- Job: joins the lower ball of an anti-sway bar's link to a tab on the axle. The owner takes the link off at the tab; this part stays in the ball.
- Datum: the ball's outboard face. The ball is 19 mm wide with a 16 mm bore.
- Tab: inner face 8 mm outboard of the datum, 8 mm thick, hole 13 mm.
- Beyond the tab: a 1.5 mm washer and an M12 nut 10 mm high, tightened to about 40 kN.
- Inboard: an M10 x 16 screw pulls a 2.5 mm spacer against the ball's other face to keep this part in.
- The link's eye must tilt 24°. Its rim then comes 4.1 mm outboard of the datum.
- The back is out of reach, so the part must be held from its outboard tip while the nut turns.
- Load: 5.8 kN across, at the ball's centre. Salt, mud. 2,000 a year.

One piece does the work of bolt and spacer, so nothing falls out when the link comes off. The nut's 40 kN puts 475 MPa in an M12 thread, past what S355 bears, so it is turned from 42CrMo4 and zinc plated.

The 15.95 mm pilot is 18.7 mm long, 0.3 mm short of the ball's width, so the M10 screw clamps the ball and not the pilot's end. The screw's hole stops before the 17 mm waist, which stays solid and gives the eye room to tilt. The 24 mm collar bears on the tab; it needs about 27 kN to stay shut and 39 kN not to slip, a thin margin.

The shank is plain for 6.5 mm inside the tab, then threaded to 26 mm. A 6 mm hexagon socket in the tip takes the holding key. It ends 19 mm from the collar, so the core is solid through nearly the whole nut.

The model, in CadQuery:

```python
"""Axle stud. z = 0 is the ball's outboard face, and outboard is toward -z."""

from math import cos, radians, sin
import cadquery as cq

EDGE = 0.5  # broken edges of the turned pieces
PITCH = {10: 1.5, 12: 1.75, 20: 2.5}  # ISO coarse threads
BALL_W = 19
LINK_BOLT = 12
COLLAR = (24, 8)
NOSE_D, NOSE_LAND = 20.5, 0.3  # the nose goes on from the ball's round into the waist, so the eye can tilt over it
WAIST_D, WAIST_R, WAIST_AT = 17, 1.5, 2.7
PILOT_D = 15.95
STUD_PILOT_L = BALL_W - 0.3
STUD_L, STUD_KEY, STUD_KEY_L, STUD_DRILLED = 26, 6, 5, 7  # from the collar; a hexagon socket in its tip holds it
LOWER_BOLT = 10
LOWER_TAPPED = 16
LOWER_DRILLED = 19


def polar(r, angle):
    return r * cos(radians(angle)), r * sin(radians(angle))


def waisted(size, pilot_l):
    """A pilot in the ball, a nose on its face at z = 0, a waist and a flange."""
    (d, high), (x, z) = size, (WAIST_D / 2 + WAIST_R, -WAIST_AT)
    start, bottom, end = [(x + dx, z + dz) for dx, dz in (polar(WAIST_R, angle) for angle in (135, 180, 270))]
    return (
        cq.Workplane("XZ")
        .polyline([end, (d / 2, end[1]), (d / 2, EDGE - high), (d / 2 - EDGE, -high), (0, -high), (0, pilot_l), (PILOT_D / 2 - EDGE, pilot_l),
                   (PILOT_D / 2, pilot_l - EDGE), (PILOT_D / 2, 0), (NOSE_D / 2, 0), (NOSE_D / 2, -NOSE_LAND), start])
        .threePointArc(bottom, end)
        .close()
        .revolve(360, (0, 0, 0), (0, 1, 0))
    )


face, tip = -COLLAR[1], -COLLAR[1] - STUD_L
root = cq.selectors.BoxSelector(
    (-LINK_BOLT / 2 - 1, -LINK_BOLT / 2 - 1, face - 0.1),
    (LINK_BOLT / 2 + 1, LINK_BOLT / 2 + 1, face + 0.1),
    boundingbox=True,
)
stud = (
    waisted(COLLAR, STUD_PILOT_L)
    .union(cq.Workplane("XY", origin=(0, 0, tip)).circle(LINK_BOLT / 2).extrude(STUD_L))
    .edges(root).fillet(EDGE)
    .faces("<Z").edges().chamfer(2 * EDGE)
    .faces(">Z").workplane(origin=(0, 0, 0))
    .cskHole(LOWER_BOLT, LOWER_BOLT + 2 * EDGE, 90, LOWER_TAPPED)
    .faces(">Z").workplane(origin=(0, 0, 0))
    .hole(LOWER_BOLT - PITCH[LOWER_BOLT], LOWER_DRILLED)
)
drilled = cq.Workplane("XY", origin=(0, 0, tip)).circle(STUD_KEY / 2 + 0.05).extrude(STUD_DRILLED)
socket = cq.Workplane("XY", origin=(0, 0, tip)).polygon(6, STUD_KEY / cos(radians(30))).extrude(STUD_KEY_L)

result = stud.cut(drilled).cut(socket)
```
